Round the waist of a mobile robot runs a slot, 191 to 246 mm above the floor, in which a strip of LEDs must show as an even band of light; two equal covers, 400 a year, close it. From the vehicle's centre, one cover goes from (−480, 190) down the end, along the side at negative y and across the next corner to (479, −192), where it passes inside an 85 mm scanner head centred at (473, −272). It lies against steel tabs, 30 mm wide and 40 mm high from the slot's floor, whose faces are at x −477 and y −276, with M3 threads 216 mm high at x ±200 on the side and y 0 on the end; the LEDs, a strip 12 mm high that lies on the slot's floor and ends at x 387, stand 10 mm behind those faces, and the temperature may change by 20 K.

Opal acrylic, 3 mm thick, scatters the light over the 10 mm in front of the LEDs. That evens out LEDs up to about 10 mm apart, but no larger gaps: a 12 mm strip lights mainly the foot of the 55 mm slot, one that ends at x 387 leaves the cut corner dark, and a steel tab in front of the LEDs leaves a dark patch 30 mm wide. The LEDs' designer is therefore asked for six rows, 193, 202, 211, 221, 231 and 241 mm above the floor, of LEDs up to 3.5 mm wide and at most 10 mm apart, which run on behind the cut corner to x 460. The tabs' designer is asked to set the tabs 20 mm further in, behind the LEDs, with their threads still 216 mm high. The cover keeps its shape and stands off the tabs on clear spacers, 6 mm across and 20 mm long, which pass between the rows at 211 and 221. M3 x 30 screws go through cover, spacer and 4 mm tab, 27 mm in all; only their 5.7 mm heads stay dark. Until the LEDs and the tabs are changed so, the band isn't even, and no covers are made. A mould nearly a metre long can't be paid for by 400 covers a year, so each is cut flat and bent hot over a form.

There are two bends, of 90° and about 45°, both with a 27 mm inside radius. The second cuts the corner off and leaves about 10 mm to the scanner's head. The cover is 54.5 mm high, so it slips into the 55 mm slot.

Acrylic grows more than the steel behind it: between the side's two screws, 400 mm x 0.00006 x 20 K = 0.5 mm. The holes are therefore 4.5 mm for M3 screws, which gives 0.75 mm of play all round, and a 5.7 mm button head still covers the hole when it has moved by 0.5.

The part in build123d (millimetres):

```python
"""Light diffuser."""

import math
from build123d import *

CLEAR = {3: 3.4, 4: 4.5, 5: 5.5, 6: 6.6, 8: 9.0, 10: 11.0}
HALF_L = 526
HALF_W = 325
WAIST_Z = 191
BAND_Z = 246
LIGHT_IN, LIGHT_T, LIGHT_R, LIGHT_CUT = 46, 3, 27, 88  # the light strip's inset, wall, corner radius and cut corner
LIGHT_SCREW_Z = 216


def facing(at, way, x=None):
    """A place whose z points that way: out of the face, for a hole and for its screw."""
    return Plane(at, x_dir=x, z_dir=way).location


def lifted(places, by):
    return [p * Pos(0, 0, by) for p in places]


def outline(points, plane=Plane.XY):
    return plane * Face(Wire.make_polygon(points))


def half_section(points):
    """The (r, z) outline of a round piece, to be revolved about z."""
    return outline(points, Plane.XZ)


def folded(points, t, radii):
    """The section of bent sheet: it lies to the left of the corner points, and has these inside radii."""
    points = [Vector(p) for p in points]
    ways = [(b - a).normalized() for a, b in zip(points, points[1:])]
    left = [Vector(-w.Y, w.X) for w in ways]
    edges = [Edge.make_line(points[0], points[0] + left[0] * t), Edge.make_line(points[-1], points[-1] + left[-1] * t)]
    for side in (0, t):
        here = points[0] + left[0] * side
        for k, r in enumerate(radii):
            sense = math.copysign(1, ways[k].cross(ways[k + 1]).Z)
            reach = r + t if sense > 0 else r
            centre = points[k + 1] - ways[k] * reach * math.tan(math.radians(ways[k].get_angle(ways[k + 1])) / 2) + left[k] * sense * reach
            arc = [centre - n.normalized() * sense * (reach - sense * side) for n in (left[k], left[k] + left[k + 1], left[k + 1])]
            edges += [Edge.make_line(here, arc[0]), Edge.make_three_point_arc(*arc)]
            here = arc[2]
        edges.append(Edge.make_line(here, points[-1] + left[-1] * side))
    return Face(Wire.combine(edges)[0])


def cut_holes(places, points):
    with Locations(*places):
        add(Solid.revolve(half_section(points), 360, Axis.Z), mode=Mode.SUBTRACT)


def drilled(places, d, depth):
    cut_holes(places, [(0, 0.01), (d / 2, 0.01), (d / 2, -depth), (0, -depth)])


def on_side(x, z, side=-1):
    return facing((x, side * HALF_W, z), (0, side, 0), (-side, 0, 0))


def on_end(y, z, end=1):
    return facing((end * HALF_L, y, z), (end, 0, 0), (0, end, 0))


LIGHT_X, LIGHT_Y = HALF_L - LIGHT_IN, HALF_W - LIGHT_IN
LIGHT_SCREWS = lifted([on_side(200, LIGHT_SCREW_Z), on_side(-200, LIGHT_SCREW_Z), on_end(0, LIGHT_SCREW_Z, -1)], -LIGHT_IN)


def light_path(inset):
    x, y, cut = LIGHT_X - inset, LIGHT_Y - inset, LIGHT_CUT - inset * 0.6
    return [(-x, y - cut - 1.5), (-x, -y), (x - cut, -y), (x - 1, cut - y - 1)]


with BuildPart() as diffuser:
    extrude(Plane.XY.offset(WAIST_Z) * folded(light_path(0), LIGHT_T, [LIGHT_R, LIGHT_R]), amount=BAND_Z - WAIST_Z - 0.5, dir=(0, 0, 1))
    drilled(LIGHT_SCREWS, CLEAR[4], LIGHT_T)

result = diffuser.part
```
